A control horn on a model aircraft passes through a soft foam flap. This piece anchors it on the far side.

- Datum: centre of the horn's tab where it leaves the foam.
- The tab is of ABS, 1.5 mm thick and 10 mm long fore and aft, and stands 1.5 mm out of a flat foam face.
- The tab pulls or pushes square to the face with up to 8 N when the servo stalls.
- Hinge tape begins at least 13 mm ahead of the datum, and the flap's rear edge lies at least 13 mm behind it.
- The face is in the airstream.
- 800 a year.

Foam tears under a narrow tab, so the pull has to be spread. A plate of 10 x 20 mm leaves about 180 mm² on the foam, and 8 N over that is 0.045 MPa. The long side runs fore and aft, in line with the tab, and stays clear of the hinge tape and the rear edge.

The window measures 1.7 x 10.2 mm: 0.1 mm of room all round for glue, with the tab still held square. The plate is 1.5 mm thick, as far as the tab stands out, so the two finish flush.

ABS sheet bonds well to an ABS tab, and a laser cuts outline and window in one pass. Corners of 2 mm radius leave no point to lift or catch.

The part in OpenSCAD (millimetres):

```openscad
// Horn plate. Glued over the horn's tab and to the flap's foam face

$fn = 96;

SHEET_T = 1.5;  // horns and their plates
HORN_TAB = 10;  // the tab's length, fore and aft
HORN_PLATE = [10, 20];
HORN_PLATE_R = 2;
TAB_PLAY = 0.2;

module rounded_rectangle(size, r) {
    offset(r) square([size[0] - 2 * r, size[1] - 2 * r], center = true);
}

module plate() {
    linear_extrude(SHEET_T)
        difference() {
            rounded_rectangle(HORN_PLATE, HORN_PLATE_R);
            square([SHEET_T + TAB_PLAY, HORN_TAB + TAB_PLAY], center = true);
        }
}

plate();
```
